This piece fills the gap between the two body shells at a quadcopter's nose and aims its two front lamps. Datum: midway between the rotors, z from the ground, nose toward -y.

The nose's outline at z 41.5 runs through (0, -71.1), (±11, -69.8), (±19.7, -66.1) and (±26.1, -61), and its face leans back by 11°. Above, the upper shell's edge rises from z 43.7 at the tip to 48.2 at y -59.8, where the gap ends. Below, the lower shell's floor has its top at z 40.6 and carries two 1.6 mm pegs, 1.3 mm high, at (±7, -66). The floor's front edge is set back 1.6 mm from the skin, down to z 39.3.

The lamps are 3 mm across, at x ±19.8 and z 43.6. They look straight ahead, with the front of their flanges at y -59 and their tips at y -63.15.

The only loads are from handling. 100,000 a year.

Both shells enclose this piece, so it needs no screws. A tongue 20 mm wide and 1.15 mm thick lies on the lower shell's floor and drops over the two pegs through 1.8 mm holes. The upper shell then closes over it, with 0.08 mm of gap along the edge.

The face is 1.5 mm thick and follows the nose's lean. It hangs in front of the set-back floor edge and hides it, with 0.1 mm between them.

Each lamp slides from behind into a sleeve, about 5.3 mm outside with a 3.25 mm bore, until its flange meets the sleeve's end. That sets both its aim and its depth. The light leaves through a small oval opening, framed by an oval groove 0.55 mm deep.

I mould it in ABS and draw it forward, along the lamps, so the core forms both bores directly. The peg holes run upright, across that draw, and cost two side pins in the mould.

CAD program (FreeCAD, mm):

```python
"""Visor."""

import math
import FreeCAD as App
import Part
from FreeCAD import Vector

FLANK = 1.3
SEAM = 41.5
DECK = 32.2
TAIL_Y = 61
NOSE = [(0, -71.1), (11, -69.8), (19.7, -66.1), (26.1, -61), (29.9, -54.5)]  # plan at the seam, from the middle outward
NOSE_LEAN = 11
VISOR_END, VISOR_LOW, VISOR_HIGH, VISOR_WALL = -59.8, 43.7, 48.2, 1.5  # its ends; its top edge in the middle and at the ends
VISOR_PEGS = [(7, -66), (-7, -66)]
LAMP_X, LAMP_Y, LAMP_Z = 19.8, -59, 43.6
CHIN = ((-52.5, DECK), (-60.5, 39.3))  # the underside rises to the nose
CHIN_TOP = CHIN[1][1] + FLANK


def tan(angle):
    return math.tan(math.radians(angle))


def rod(d, start, end, draft):
    """A round boss or core pin that is d across at start and narrows toward end."""
    way = Vector(*end) - Vector(*start)
    return Part.makeCone(d / 2, d / 2 - way.Length * tan(draft), way.Length, Vector(*start), way)


def outline(points):
    """A closed polygon."""
    return Part.makePolygon([Vector(*p) for p in [*points, points[0]]])


def oblong(x0, x1, y0, y1, z):
    return outline([(x0, y0, z), (x1, y0, z), (x1, y1, z), (x0, y1, z)])


def rib(x0, x1, y0, y1, z0, z1, draft):
    """A rib, pad or pocket that has its full size at z0 and narrows toward z1."""
    less = abs(z1 - z0) * tan(draft)
    return Part.makeLoft([oblong(x0, x1, y0, y1, z0), oblong(x0 + less, x1 - less, y0 + less, y1 - less, z1)], True, True)


def drafted(plan, z0, z1, inset, draft):
    """A wall on plan(inset, z), which leans in from z0 to z1."""
    return Part.makeLoft([plan(inset, z0), plan(inset + abs(z1 - z0) * tan(draft), z1)], True, True)


def across(points, x0, x1):
    """A side profile (y, z) run from x0 to x1."""
    return Part.Face(outline([(x0, y, z) for y, z in points])).extrude(Vector(x1 - x0, 0, 0))


def oval(x, y, rx, rz, length):
    """An upright ellipse around a lamp's axis, run forward from y."""
    center = Vector(x, y, LAMP_Z)
    ellipse = Part.Ellipse(center + Vector(rx, 0, 0), center + Vector(0, 0, rz), center)
    return Part.Face(Part.Wire([ellipse.toShape()])).extrude(Vector(0, -length, 0))


def moved_in(points, inset):
    """Points that run anticlockwise, each moved inward."""
    near = [(points[max(k - 1, 0)], points[min(k + 1, len(points) - 1)]) for k in range(len(points))]
    return [(x - inset * (b[1] - a[1]) / math.dist(a, b), y + inset * (b[0] - a[0]) / math.dist(a, b)) for (x, y), (a, b) in zip(points, near)]


def nose_plan(inset, z):
    side = [*NOSE, (32.5, -47), (34, -39)]
    points = moved_in([(-x, y) for x, y in side[:0:-1]] + side, inset)
    points = [Vector(x, y, z) for x, y in points]
    back = [points[-1], Vector(40, TAIL_Y + 5, z), Vector(-40, TAIL_Y + 5, z), points[0]]
    front = Part.BSplineCurve()
    front.interpolate(Points=points, Parameters=[float(k) for k in range(len(points))])
    return Part.Wire([front.toShape(), *(Part.LineSegment(a, b).toShape() for a, b in zip(back, back[1:]))])


def nose(inset):
    """All that lies behind the nose's leaning face."""
    return drafted(nose_plan, SEAM - 5, SEAM + 20, inset - 5 * tan(NOSE_LEAN), NOSE_LEAN)


def visor_notch(gap=0):
    """What the visor takes of the nose."""
    slope, low = (VISOR_HIGH - VISOR_LOW) / (VISOR_END - NOSE[0][1]), CHIN[1][1]
    return across([(VISOR_END + 0.2 - gap, low), (VISOR_END + 0.4 - gap, SEAM), (VISOR_END - gap, VISOR_HIGH - gap), (VISOR_END - 15, VISOR_HIGH - 15 * slope - gap), (VISOR_END - 15, low)], -34, 34)


def visor_holes():
    return [Part.makeCylinder(0.9, SEAM + 0.5 - CHIN_TOP, Vector(x, y, CHIN_TOP)) for x, y in VISOR_PEGS]


lamps, floor = (LAMP_X, -LAMP_X), CHIN_TOP
visor = nose(0).common(visor_notch(0.08)).cut(nose(VISOR_WALL))

# a tongue that drops over two pegs, and sleeves for 3 mm lamps
tongue = rib(-10, 10, -floor - 1.15, -floor, NOSE[0][1], VISOR_PEGS[0][1] + 2, 0.55)
tongue = tongue.rotated(Vector(0, 0, 0), Vector(1, 0, 0), -90)
sleeves = [rod(5.4, (x, LAMP_Y - 9, LAMP_Z), (x, LAMP_Y, LAMP_Z), 0.6) for x in lamps]
behind = nose(VISOR_WALL - 0.3)
visor = visor.multiFuse([s.common(behind) for s in [tongue, *sleeves]]).removeSplitter()

for hole in [*visor_holes(), *(rod(3.25, (x, LAMP_Y, LAMP_Z), (x, LAMP_Y - 4.3, LAMP_Z), 0.5) for x in lamps)]:
    visor = visor.cut(hole)

# oval bezels
for x in lamps:
    bezel = oval(x, LAMP_Y, 3.9, 2.4, 12).cut(oval(x, LAMP_Y, 2.5, 1.7, 12))
    visor = visor.cut(bezel.cut(nose(0.55)))

for x in lamps:
    visor = visor.cut(oval(x, LAMP_Y - 3.5, 1.45, 1.2, 8))

result = visor
Part.show(result)
```
